Design the plug end of a drone's removable arm, for the three arms whose rotors turn anticlockwise. Outboard it sits in a tube of 38 mm with a 0.7 mm wall, which has holes for four M3 × 4 screws 21.5 mm from the joint's face, at 60, 120, 240 and 300 degrees from straight down, and a 4 mm drain hole straight down in the same ring. The arm rises 3 degrees outboard. Inboard it enters a socket 33 mm deep, of which the rims of the two mating contact inserts take 2.7 mm: the bore is 37 mm for the first 10 mm, then narrows to 36 mm. Slots 9 mm deep, 3.1 mm wide at the top and 4 mm wide at 90 degrees to it, on the left looking outboard, must stop twist and refuse the other arms. A collar with an M44 × 1.5 thread, which passes over the plug end's flange, and a 38.6 mm hole behind it pulls the joint shut from the tube's side. A contact insert, 31.9 mm across and 9 mm long with a 3.9 mm key at the bottom, sits in the tip, and its leads run through. The joint sees 28 N m and rain, and water in the tube must get out. Yearly need: 360.

The joint's 28 N m passes through this one ring, so it is turned from 7075-T6 tube. Just outside the flange it is 36.3 mm over a 29.6 mm bore, which gives about 11 MPa.

A 41.5 mm flange, 2.5 mm thick, meets the socket's face and gives the collar an edge to pull on. The nose is 35.93 mm, stepping up to 36.93 mm for the wider mouth, so it is guided at both ends. An O-ring groove near the tip seals beyond the slots. It leaves only 0.75 mm of wall, where the joint's side force of 28 / 0.03 = 0.9 kN makes about 24 MPa of shear.

The bore is 32 mm at both ends, which suits the insert, but 29.6 mm in between. That thick band grips two pressed 3 mm dowels, which serve as keys, and gives the tube's screws about 3 mm of thread; their tips stop short of the leads. A notch in the tip clocks the insert, and a slot at the bottom drains the tube. It is 3 mm wide, goes right through the wall and runs from the tube's drain hole to the outboard end, so water reaches that hole along the tube's floor. A plain hole would start on the thick band, 3.5 mm above that floor, and leave a puddle about 3 mm deep. The slot is kept free of adhesive. Inboard of it the bore falls on towards the insert, and about 3 mm of water could stand against its back. Once the leads are in, and before the tube goes on, that hollow is filled with potting compound up to the slot's edge. The compound sets with the bore rising 5 degrees outboard, so that at 3 degrees its top sheds water into the slot.

The model, in CadQuery:

```python
"""Spigot. z = 0 is the joint's face; z points outboard along the tube, and x straight down."""

import math

import cadquery as cq

BOND = 0.3  # play of a bonded round seat
STUB_END = 360
FIT_D, FIT_PLAY, INSERT_BORE = 36, 0.07, 32  # H8/e7 before anodising
MOUTH_D = 37
MOUTH_DEEP = 10
INSERT_KEY = (4, 17.5)
INSERT_NOTCH = 2
THREAD_RELIEF_D = 41.5
SOCKET_NOSE = 14.5
SPIGOT_NOSE, SPIGOT_FLANGE, SPIGOT_TAIL = -30, 2.5, 35
SPIGOT_BORE, SPIGOT_BAND = 29.6, (-11, 26)  # the thick band that holds the key and the tube's screws
SEAL_AT = -24
SEAL_W = 2
SEAL_ROOT_D = 33.5
KEY_D = 3
KEY_AT = -7
KEYS = {1: (180, 90), -1: (180, 315)}
DRAIN_D = 3  # under the tube at its low end, 7 mm below the contacts
PIN_HOLE_D = KEY_D - 0.03  # reamed for a press fit
SPIGOT_AT = STUB_END + SOCKET_NOSE
TUBE_SCREW_AT = 396
RING_SCREWS = (60, 120, 240, 300)
TUBE_D = 38
TUBE_WALL = 0.7


def radial(angle, r, z=0):
    """A place on a round piece, with z pointing out of it."""
    x, y = math.cos(math.radians(angle)), math.sin(math.radians(angle))
    return cq.Plane(origin=(r * x, r * y, z), xDir=(0, 0, -1), normal=(x, y, 0))


def turned(*outline):
    """A body of revolution about z from its (diameter, z) corners; a third number chamfers that corner."""
    corners = [cq.Vector(c[0] / 2, c[1]) for c in outline]
    points = []
    for i, (d, z, *edge) in enumerate(outline):
        corner = corners[i]
        if edge:
            for neighbour in (corners[i - 1], corners[(i + 1) % len(corners)]):
                points.append(corner + (neighbour - corner).normalized() * edge[0])
        else:
            points.append(corner)
    return cq.Workplane("XZ").polyline(points).close().revolve(360, (0, 0, 0), (0, 1, 0))


SPIGOT_LAND = 0.5 - MOUTH_DEEP
hand = 1

nose, land, tail = FIT_D - FIT_PLAY, MOUTH_D - FIT_PLAY, TUBE_D - 2 * TUBE_WALL - BOND
groove = (SEAL_AT - SEAL_W / 2, SEAL_AT + SEAL_W / 2)
spigot = turned(
    (INSERT_BORE, SPIGOT_NOSE, 0.3), (nose, SPIGOT_NOSE, 0.8), (nose, groove[0]), (SEAL_ROOT_D, groove[0]), (SEAL_ROOT_D, groove[1]), (nose, groove[1]),
    (nose, SPIGOT_LAND - 1), (land, SPIGOT_LAND), (land, 0), (THREAD_RELIEF_D, 0), (THREAD_RELIEF_D, SPIGOT_FLANGE), (tail, SPIGOT_FLANGE), (tail, SPIGOT_TAIL, 0.8),
    (INSERT_BORE, SPIGOT_TAIL), (INSERT_BORE, SPIGOT_BAND[1]), (SPIGOT_BORE, SPIGOT_BAND[1], 0.5), (SPIGOT_BORE, SPIGOT_BAND[0], 0.5), (INSERT_BORE, SPIGOT_BAND[0]),
)
for a in KEYS[hand]:
    spigot = spigot.cut(cq.Workplane(radial(a, FIT_D / 2, KEY_AT)).circle(PIN_HOLE_D / 2).extrude(4, both=True))
for a in RING_SCREWS:
    spigot = spigot.cut(cq.Workplane(radial(a, FIT_D / 2, TUBE_SCREW_AT - SPIGOT_AT)).circle(3 / 2).extrude(4, both=True))

# the drain runs out of the outboard end; potting fills the bore's floor inboard of it
drain = (
    cq.Workplane("YZ", origin=(0, 0, SPIGOT_TAIL))
    .slot2D(2 * (SPIGOT_TAIL - (TUBE_SCREW_AT - SPIGOT_AT)) + DRAIN_D, DRAIN_D, 90)
    .extrude(TUBE_D / 2)
)
# the notch for the plug's key
notch = cq.Workplane("XY", origin=(FIT_D / 2, 0, SPIGOT_NOSE)).box(8, INSERT_KEY[0], INSERT_NOTCH, centered=(True, True, False))

result = spigot.cut(drain).cut(notch)
```
